Closing the top of a flail vehicle's hull, this piece must let its contents in and out and keep rain off them. From the tail's outer face, on the centreline, the hull runs 1,661 mm forward and 400 mm to each side; inside lie a battery of 300 × 360 mm, centred 241 forward, two gearmotors from 525 to 915 forward, and a carrier plate of 200 × 660 mm that starts 735 forward. A mast's feet stand on top with two M8 bolts each, 76 mm apart: one foot 970 forward with its bolts crosswise, two 178 forward and 384 out with theirs lengthwise. An 8 mm lead passes down through the front foot, 12 mm hoses 1,151 forward and 382 out, and 4 mm leads 105 forward and 382 out. A sloping shield stops a screwdriver further than 1,500 forward; 20 are made a year.

I use one flat sheet of S355, 2 mm thick and laser-cut, with two large openings. Both are 660 mm wide. The rear one is 871 mm long, so the 660 mm carrier plate, the gearmotors and the battery all pass through it; the front one, 580 mm long, gives access to the rest. Between them stays a strip of 140 mm, and the mast's front foot stands in its middle.

The sheet overhangs the side walls by 10 mm, which gives the weld a ledge. Holes of 6.6 mm for the lids' screws follow the openings' edges at 15 mm. I leave them out beyond the driver's reach, so the front lid's leading edge needs another hold-down. The feet get 9 mm holes. Hoses and mast lead pass through 20 mm holes and the thin leads through 12 mm, which leaves room for sealing grommets.

CAD program (CadQuery, mm):

```python
"""Deck. x runs across from the centreline and y to the rear, with the tail's outer face at y = 2400; the sheet's underside is drawn at z = 0."""

import math
import cadquery as cq


def sin(a):
    return math.sin(math.radians(a))


def cos(a):
    return math.cos(math.radians(a))


def polar(r, a, centre=(0, 0)):
    return centre[0] + r * cos(a), centre[1] + r * sin(a)


SIDES = (1, -1)
CLEAR = {3: 3.4, 5: 5.5, 6: 6.6, 8: 9, 10: 11, 12: 13.5}
STUD_HEAD = (26, 2)
SHIELD_TOP, SHIELD_SLOPE, SHIELD_L, SHIELD_T = (1083, 759), 37, 565, 4
MOUNT_H = 20
MOUNT_DEPTH = SHIELD_T + STUD_HEAD[1]
FRAME_DEPTH = MOUNT_DEPTH + MOUNT_H
FRAME_W = 40


def on_shield(s, depth=0):
    return polar(depth, 270 + SHIELD_SLOPE, polar(s, 180 + SHIELD_SLOPE, SHIELD_TOP))


def shield_s(z, depth):
    """How far down the slope the line at that depth comes to height z."""
    return (on_shield(0, depth)[1] - z) / sin(SHIELD_SLOPE)


FLOOR_Z = 195
DECK_Z = 467
DECK_T = 2
TAIL_Y = 2400  # the tail's outer face
DECK_TOP = DECK_Z + DECK_T
NOSE_S = shield_s(DECK_Z, FRAME_DEPTH)
NOSE = [on_shield(NOSE_S, FRAME_DEPTH), on_shield(SHIELD_L - 5, FRAME_DEPTH), (610, 255), (670, FLOOR_Z)]
DECK_X = 410
DECK_Y = (NOSE[0][0] - 2, TAIL_Y + 6)
HATCH_X = 330
LID_SCREW_OFF = 15
HATCHES = {"Front": (780, 1360), "Rear": (1500, TAIL_Y - 29)}
LID_SCREW_STEP, LID_SCREWS_FROM = 0.46, 900  # further forward the shield leaves a driver no room, and hooks hold the lid
CONDUIT_W = 15
CONDUIT_WALL = 1.5
LEAD_WAY = CONDUIT_W - 2 * CONDUIT_WALL  # passes an M8 plug
HOSE = 12
HOSE_S = (FRAME_W + HOSE) / 2 + 1
HOSE_X = 382
HOSE_HOLE = 20
HOSE_DEPTH = (on_shield(HOSE_S)[1] - DECK_TOP - 25) / cos(SHIELD_SLOPE)
HOSE_Y = on_shield(HOSE_S, HOSE_DEPTH)[0]  # through the deck
FRONT_LEG = (0, 1430)
REAR_LEG = (384, 2222)
FOOT_BOLTS = 76
STOP_LEAD_Y = 2295


def rounded_plate(width, front, back, radius):
    return (
        cq.Workplane("XY", origin=(0, front, 0))
        .box(width, back - front, DECK_T, centered=(True, False, False))
        .edges("|Z")
        .fillet(radius)
    )


def lid_screws(hatch):
    front, back = HATCHES[hatch]
    edges = [(s, k * LID_SCREW_STEP) for s in SIDES for k in range(-2, 3)]
    places = [(i * (HATCH_X + LID_SCREW_OFF), (front + back) / 2 + j * ((back - front) / 2 + LID_SCREW_OFF)) for i, j in edges + [p[::-1] for p in edges]]
    return [(x, y) for x, y in places if y > LID_SCREWS_FROM]


FEET_BOLTS = [(s * FOOT_BOLTS / 2, FRONT_LEG[1]) for s in SIDES]
FEET_BOLTS += [(i * REAR_LEG[0], REAR_LEG[1] + j * FOOT_BOLTS / 2) for i in SIDES for j in SIDES]
DECK_WAYS = {"Mast grommet": (HOSE_HOLE, [FRONT_LEG]), "Deck grommet": (HOSE_HOLE, [(s * HOSE_X, HOSE_Y) for s in SIDES]),
             "Grommet": (LEAD_WAY, [(s * HOSE_X, STOP_LEAD_Y) for s in SIDES])}

deck = rounded_plate(2 * DECK_X, *DECK_Y, 4)
for front, back in HATCHES.values():
    deck = deck.cut(rounded_plate(2 * HATCH_X, front, back, 25))

deck = deck.faces(">Z").workplane(origin=(0, 0, 0))
for hatch in HATCHES:
    deck = deck.pushPoints(lid_screws(hatch)).hole(CLEAR[6])
deck = deck.pushPoints(FEET_BOLTS).hole(CLEAR[8])
for d, places in DECK_WAYS.values():
    deck = deck.pushPoints(places).hole(d)

result = deck
```
